This is the palm side of a cat-shaped hand remote, 100,000 a year, which holds two AAA cells (up to 10.5 × 44.5 mm) side by side behind a door that opens only with a tool. In mm from the ear tips (x), the middle (y) and the seam (z = 0, face up), the 82 × 44 upper half has a rebate 1.25 inside its edge and bosses ending at z −1.4 on (14.5, ±10.5) and (76.5, 0), and a 5 mm lamp lies on the seam between the ears. A circuit board with its underside at z 0.9 is pressed by a thumb at x 43.2 ± 7.5; from it two contacts 7.5 wide hang to z −10.1 at x 71, y ±9, the one at −9 with a 5.5 mm long spring, and a switch knob reaches z −11.8 at x 16.4, while a 0.4 mm plate, with a like spring at y 9, joins the cells at their head end.

The cells shape this half. Their bay is 48.7 mm long and 28.9 mm wide, with 10.9 mm for each cell and two spines between them. Round it, an ABS shell with a 1.65 mm wall gets deeper toward the tail.

The board's contacts must enter the bay as the halves close, so its roof has two windows, the longer one for the contact with the spring. Ramps at 5° guide them in, and the mould's core forms those ramps through the same windows without a slide. At the head end, small keepers leave a slot for the joining plate.

Three ribs on the roof stop 0.1 mm below the board, so a hard thumb press goes into the bay and not into the solder joints. The switch knob stands 2.2 mm proud in a finger dish. A 1 mm lip locates the upper half, wells take three 2 mm screws, and a pillar between the cells takes the door's screw.

The part in FreeCAD (millimetres):

```python
"""Rear shell."""

import math
import FreeCAD as App
import Part
from FreeCAD import Vector

RIB_DRAFT = 0.6
WALL = 1.2
CORNER = WALL / 2
RIB_FOOT = WALL / 4
LARGE_SCREW = (2, 6, 3.8)
PILOT = 0.8
SLIDE_KNOB = (2, 8)
SLIDE_TRAVEL = 2.0
OUTLINE = [(4.4, 0), (4.5, 3.5), (4.7, 6.6), (5.1, 8.8), (5.7, 10.7), (6.5, 12.4), (7.5, 13.8), (8.7, 15), (10.2, 16), (12.3, 17), (15.3, 18), (19.5, 18.8),
           (25, 19.6), (33, 20.7), (43, 21.7), (53, 22), (62, 21.6), (69, 20.6), (74.2, 18.6), (77.6, 15.2), (80.4, 9.6), (81.7, 4.6), (82, 0)]
CAT_EAR = {3: (4.5, 9), 4: (2.7, 11), 5: (0.9, 12.8), 6: (0, 14.3), 7: (0.9, 15.8), 8: (3.2, 16.5), 9: (7, 17.2), 10: (12.5, 18), 11: (18.5, 18.7)}  # the outline's points that the ear draws out
LEVELS = [(0, 1), (0.09, 0.97), (0.17, 0.89), (0.25, 0.73), (0.32, 0.52), (0.39, 0.28), (0.46, 0.09), (0.54, 0.01), (0.63, 0), (0.72, 0), (0.81, 0), (0.89, 0), (0.95, 0), (0.985, 0), (0.997, 0)]  # share of the depth, share of the ear
TILT, CROWN_X = 5, 42  # the back slopes, so the remote lies head down
BACK = dict(depth=13, slope=math.tan(math.radians(TILT)), full=(3.8, 2.05, 2.2), flat=(0.42, 0.25))  # below the flanks
SHELL, DOOR_T, RIM, REBATE, LIP_H, LIP_GAP = 1.65, 1.35, 1.42, 1.25, 1.0, 0.15  # RIM: how much thicker the wall is at the seam
GROOVE = (0.6, 0.25)  # width, depth
FLANK_BACK_LINE = [(30.4, 20.4, 0), (30.8, 20.3, -4), (32.8, 20.2, -8.4), (37, 19.6, -11.6), (45, 19.9, -12.8), (55, 19.9, -12.8), (64, 19.1, -11.8), (71.5, 17.6, -9), (76, 15.9, -4.8), (77.6, 15.2, 0)]
NAPE_LINE = [(22.1, -19.2, 0), (21.5, -19.1, -3.1), (19.5, -18.4, -6), (16, -16.4, -7.2), (11.5, -12, -7), (8.6, -6, -6.6), (8.1, 0, -6.6), (8.6, 6, -6.6), (11.3, 12.4, -6.6), (14.8, 16.6, -4.8), (16.4, 18.4, 0)]  # behind the head
ROCKER_X = 43.2
LED_X = 9.8
LED_D = 5.0
TX_Z = 0.9
TX_SWITCH_X = 16.4
TX_DISH = (5.2, 11)
TX_DISH_Z = -9.6
KEY_X = 7.5
BACKING_HALF, BACKING_GAP = 7.0, 0.1  # ribs behind the keys and the pivot
SHELL_SCREWS, JOINT_Z = [(14.5, 10.5), (14.5, -10.5), (76.5, 0)], -1.4
AAA_L = 44.3
POCKET_W = 10.9
CELL_Y = 9.0
SPRING_L = 3.5
SPRING_FREE = 5.5
BAY_X = 22.4
ROOF_Z = -2.1
ROOF_TOP = -1.0
CONTACT_T = 0.4
CONTACT_W = 7.5
CONTACT_GAP = 0.1
CONTACT_X = BAY_X + 2 * CONTACT_T + AAA_L + SPRING_L
BAY_END, BAY_HALF, CELL_Z = CONTACT_X + CONTACT_GAP, CELL_Y + POCKET_W / 2, ROOF_Z - POCKET_W / 2 + 0.2
SPINE_HALF = 2.5
SPINE_Z = -11.0
KEEPER_H = 2.5
SLIT = CONTACT_T + 0.04
DOOR = (BAY_X - 0.7, BAY_END + 0.7, BAY_HALF + 0.7)
DOOR_SCREW = (64, 0, -12)
GUTTER, BAY_OUTER = 0.5, 1.5  # radii where the bay's walls meet the back, and outside its corners, which keeps 1 mm of wall round the bridge's square seat
EAR_POCKET, EAR_POCKET_DEPTH = (6, 13.9), -2.8
ROOF_WINDOWS, ROOF_WINDOW_W = {-1: SPRING_FREE + 1.2, 1: 2}, CONTACT_W + 0.8  # their lengths, for the contact with its spring and without
RAMP_Z, RAMP_ANGLE = CELL_Z + 1, 5  # it leads both contacts in as the shells close
DEEP = -22  # below the remote's back


def grown(height, draft):
    return abs(height) * math.tan(math.radians(draft))


def rib(x0, x1, y0, y1, root, tip, draft=RIB_DRAFT):
    """A block that has these sizes at its tip, and is wider at its root by the draft."""
    g = grown(tip - root, draft)
    x, y = (x1 - x0) / 2, abs(y1 - y0) / 2
    block = Part.makeWedge(-x - g, 0, -y - g, -y, -x, x + g, abs(tip - root), y + g, y, x)
    block.Placement = App.Placement(Vector((x0 + x1) / 2, (y0 + y1) / 2, root), App.Rotation(Vector(1, 0, 0), 90 if tip > root else -90))
    return block


def boss(x, y, d, root, tip, draft=RIB_DRAFT):
    """A round boss, or the core of a hole, of diameter d at its tip."""
    (z0, r0), (z1, r1) = sorted([(root, d / 2 + grown(tip - root, draft)), (tip, d / 2)])
    return Part.makeCone(r0, r1, z1 - z0, Vector(x, y, z0))


def lead_in(x, y, d, mouth, way, size=0.3):
    """The chamfer at the mouth of a hole that runs along z, way being 1 or -1."""
    return boss(x, y, d - 0.1, mouth, mouth + way * (size + 0.05), 45)


def pilot_hole(piece, x, y, screw, mouth, end):
    piece = piece.cut(boss(x, y, PILOT * screw[0] - grown(end - mouth, RIB_DRAFT), mouth, end))
    return piece.cut(lead_in(x, y, PILOT * screw[0], mouth, math.copysign(1, end - mouth), 0.2))


def middle(edge):
    return edge.valueAt(edge.getParameterByLength(edge.Length / 2))


def normal_at(face, point):
    return face.normalAt(*face.Surface.parameter(point))


def corners(piece):
    """The sharp outside edges of a piece as built so far."""
    sharp = []
    for edge in piece.Edges:
        if edge.Degenerated:
            continue
        at = middle(edge)
        ways = [normal_at(face, at) for face in piece.ancestorsOfType(edge, Part.Face)]
        if ways[0].dot(ways[-1]) < 0.9 and not piece.isInside(at + (ways[0] - ways[-1]) * 0.02, 1e-6, True):
            sharp.append(edge)
    return sharp


def ring(half, height, like=None):
    """A smooth closed outline through half its points and their mirror images; like: the outline whose spacing it keeps."""
    whole = lambda h: (h + [(x, -y) for x, y in h[-2:0:-1]])[len(h) - 1:] + h[:-1]
    spots, run = whole(like or half), [0.0]
    for a, b in zip(spots, spots[1:] + spots[:1]):
        run.append(run[-1] + math.dist(a, b))
    curve = Part.BSplineCurve()
    curve.interpolate(Points=[Vector(x, y, height(x)) for x, y in whole(half)], PeriodicFlag=True, Parameters=run)
    return Part.Wire([curve.toShape()])


def on_skin(skin, near):
    """The point of a skin nearest to a point, and the direction outward there."""
    face = max(skin.Faces, key=lambda f: (not isinstance(f.Surface, Part.Plane), f.Area))
    at = face.distToShape(Part.Vertex(near))[1][0][0]
    return at, normal_at(face, at)


def in_row(count, pitch):
    return [(k - (count - 1) / 2) * pitch for k in range(count)]


def drawn_in(distance):
    """The plain outline, moved inward."""
    around = [(OUTLINE[1][0], -OUTLINE[1][1])] + OUTLINE + [(OUTLINE[-2][0], -OUTLINE[-2][1])]
    ways = [Vector(b[1] - a[1], a[0] - b[0], 0).normalize() for a, b in zip(around, around[2:])]
    return [(x + way.x * distance, y + way.y * distance) for (x, y), way in zip(OUTLINE, ways)]


def contour(level, ear, wall, depth, slope, full, flat):
    """One contour of half the remote. full: how square it is at the flanks, head and tail; flat: the share of width and length that is flat."""
    share = lambda n, level_part: level_part + (1 - level_part) * (1 - level ** n) ** (1 / n) * (1 - 0.02 * level)
    half = []
    for k, (x, y) in enumerate(drawn_in(wall * RIM)):
        ear_x, ear_y = (x, y) if wall else CAT_EAR.get(k, (x, y))
        half.append((CROWN_X + (x - CROWN_X) * share(full[1 + (x > CROWN_X)], flat[1]) + (ear_x - x) * ear, y * share(full[0], flat[0]) + (ear_y - y) * ear))
    return ring(half, lambda x: -level * (depth - wall + slope * x), OUTLINE if wall else [CAT_EAR.get(k, p) for k, p in enumerate(OUTLINE)])


def skin(wall=0):
    """The back of the remote as a solid, or the room that a wall leaves in it."""
    levels = LEVELS[:8:2] + LEVELS[8:] if wall else LEVELS
    return Part.makeLoft([contour(*level, wall, **BACK) for level in levels], True, False, False, 8)


def seam_outline(distance):
    return ring(drawn_in(distance), lambda x: 0, OUTLINE)


def groove(back, line):
    """A fine line in the skin; where it meets the seam it runs out past it."""
    curve = Part.BSplineCurve()
    curve.interpolate([on_skin(back, Vector(x, y, z or -0.1))[0] for x, y, z in line])
    path = curve.toShape()
    count, sections = round(path.Length / 1.5), []
    for k in range(count + 1):
        along = path.getParameterByLength(path.Length * (k / count))
        way = path.tangentAt(along)
        spot, normal = on_skin(back, path.valueAt(along))
        past = way * (0.6 * (k / count * 2 - 1) if abs(spot.z) < 0.3 else 0)
        out, aside = normal * GROOVE[1], normal.cross(way).normalize() * GROOVE[0]
        points = [spot + past + corner for corner in (out * -1, out + aside, out - aside)]
        sections.append(Part.makePolygon(points + points[:1]))
    return Part.makeLoft(sections, True, False, False, 8)


def both_sides(line):
    return [line, [(x, -y, z) for x, y, z in line]]


def finger_dish(more, tip):
    """A drafted slot across the remote, from below its back up to the tip."""
    root_r = TX_DISH[0] / 2 + more + grown(DEEP - TX_DISH_Z, RIB_DRAFT)
    tip_r = root_r - grown(tip - DEEP, RIB_DRAFT)
    half = (TX_DISH[1] - TX_DISH[0]) / 2
    block = Part.makeWedge(-root_r, 0, -half, -half, -tip_r, root_r, tip - DEEP, half, half, tip_r)
    block.Placement = App.Placement(Vector(TX_SWITCH_X, 0, DEEP), App.Rotation(Vector(1, 0, 0), 90))
    end = Part.makeCone(root_r, tip_r, tip - DEEP, Vector(TX_SWITCH_X, half, DEEP), Vector(0, 0, 1), 180)
    other_end = end.rotated(Vector(TX_SWITCH_X, 0, 0), Vector(0, 0, 1), 180)
    return block.multiFuse([end, other_end]).removeSplitter()


def rear_room():
    """The hollow of the rear shell, round the battery bay and the wells; its rounded edges are the shell's fillets"""
    bay = rib(BAY_X - WALL, BAY_END + WALL + 0.3, -BAY_HALF - WALL, BAY_HALF + WALL, DEEP, ROOF_TOP)
    bay = bay.makeFillet(BAY_OUTER, [e for e in bay.Edges if middle(e).z > DEEP + 1])
    bay = bay.cut(rib(BAY_X - WALL - 0.6, BAY_X + 0.3, -SPINE_HALF, SPINE_HALF, DEEP, 0, 0))  # for the door's tab
    room = skin(SHELL).cut(bay)
    room = room.makeFillet(GUTTER, [e for e in corners(room) if middle(e).z < CELL_Z and abs(middle(e).y) > SPINE_HALF + 1])
    room = room.cut(finger_dish(WALL - 0.3, TX_DISH_Z + WALL))
    for x, y in SHELL_SCREWS:
        room = room.cut(boss(x, y, LARGE_SCREW[2] + 2.4, DEEP, JOINT_Z))
    room = room.cut(rib(BAY_END + WALL, SHELL_SCREWS[2][0] - LARGE_SCREW[2] / 2, -1.8, 1.8, DEEP, JOINT_Z - WALL))  # ties the tail's well to the bay
    return room.makeFillet(CORNER, [e for e in corners(room) if middle(e).z < ROOF_Z and middle(e).x < BAY_X and abs(middle(e).y) > TX_DISH[1] / 2 + 2])


def battery_room():
    """For two AAA cells (IEC LR03). Its corners are round but at the head, where the bridge contact seats"""
    room = rib(BAY_X, BAY_END, -BAY_HALF, BAY_HALF, DEEP, ROOF_Z)
    for side in (-1, 1):
        room = room.cut(rib(BAY_X + SLIT + WALL, BAY_END + 0.3, side * SPINE_HALF, side * (CELL_Y - POCKET_W / 2), ROOF_Z, SPINE_Z))
    room = room.cut(boss(*DOOR_SCREW[:2], 2 * SPINE_HALF + 0.4, ROOF_Z, DOOR_SCREW[2]))
    room = room.makeFillet(CORNER, [e for e in corners(room) if middle(e).x > BAY_X + SLIT and e.BoundBox.ZMax > CELL_Z])
    for side in (-1, 1):  # they keep the bridge's foot, clear of the cell's shoulder
        room = room.cut(rib(BAY_X + SLIT, BAY_X + SLIT + 0.9, side * (BAY_HALF - 0.8), side * (BAY_HALF + 0.5), ROOF_Z, ROOF_Z - KEEPER_H))
    return room


room, bay = rear_room(), battery_room()

# for the door
x0, x1, half = DOOR
recess = Part.makeBox(x1 - x0, 2 * half, ROOF_Z - 5 - DEEP, Vector(x0, -half, DEEP))
recess = recess.makeFillet(1.5, [e for e in recess.Edges if e.BoundBox.ZLength > 1])
recess = recess.cut(skin(DOOR_T))

back = skin()
piece = back
for line in both_sides(FLANK_BACK_LINE) + [NAPE_LINE]:
    piece = piece.cut(groove(back, line))
lip = Part.Face(seam_outline(REBATE + LIP_GAP)).extrude(Vector(0, 0, LIP_H))
lip = lip.cut(Part.Face(seam_outline(SHELL * RIM - 0.02)).extrude(Vector(0, 0, LIP_H)))
piece = piece.fuse(lip)
for hollow in (room, recess, bay):
    piece = piece.cut(hollow)
piece = piece.cut(rib(DOOR[0], BAY_X + 0.3, -SPINE_HALF, SPINE_HALF, DEEP, 0, 0))  # the tab's way through the door's ledge
for side in (-1, 1):
    y0, y1 = side * CELL_Y - ROOF_WINDOW_W / 2, side * CELL_Y + ROOF_WINDOW_W / 2
    piece = piece.cut(rib(BAY_END - ROOF_WINDOWS[side], BAY_END, y0, y1, ROOF_Z, 0, 0))
    piece = piece.cut(rib(BAY_END - 1, BAY_END, y0, y1, 0, RAMP_Z, RAMP_ANGLE))
for x in in_row(3, KEY_X):  # they lead a hard press from the board into the bay's spines
    piece = piece.fuse(rib(ROCKER_X + x - 0.5, ROCKER_X + x + 0.5, -BACKING_HALF, BACKING_HALF, ROOF_TOP, TX_Z - BACKING_GAP))
roots = []
for edge in piece.Edges:
    if not edge.Degenerated:
        at = middle(edge)
        if abs(at.z - ROOF_TOP) < 0.01 and abs(at.y) < BACKING_HALF + 1 and abs(at.x - ROCKER_X) < KEY_X + 1:
            roots.append(edge)
piece = piece.makeFillet(RIB_FOOT, roots)
piece = pilot_hole(piece, *DOOR_SCREW[:2], LARGE_SCREW, DOOR_SCREW[2], ROOF_Z - 1)
for x, y in SHELL_SCREWS:
    piece = piece.cut(boss(x, y, LARGE_SCREW[2] + 0.4, DEEP, JOINT_Z - WALL))
    piece = piece.cut(Part.makeCylinder((LARGE_SCREW[0] + 0.3) / 2, WALL, Vector(x, y, JOINT_Z - WALL)))
for side in (-1, 1):  # the cat's ears are cored out from the seam
    piece = piece.cut(boss(EAR_POCKET[0], side * EAR_POCKET[1], 1.4, 0, EAR_POCKET_DEPTH, 12))
piece = piece.cut(Part.makeCylinder((LED_D + 0.3) / 2, LED_X - 1, Vector(0, 0, 0), Vector(1, 0, 0)))  # the emitter's seat
piece = piece.cut(finger_dish(0, TX_DISH_Z))
half = (SLIDE_KNOB[0] + SLIDE_TRAVEL) / 2 + 0.6
piece = piece.cut(rib(TX_SWITCH_X - 1.6, TX_SWITCH_X + 1.6, -half, half, DEEP, JOINT_Z, 0))

result = piece
Part.show(result)
```
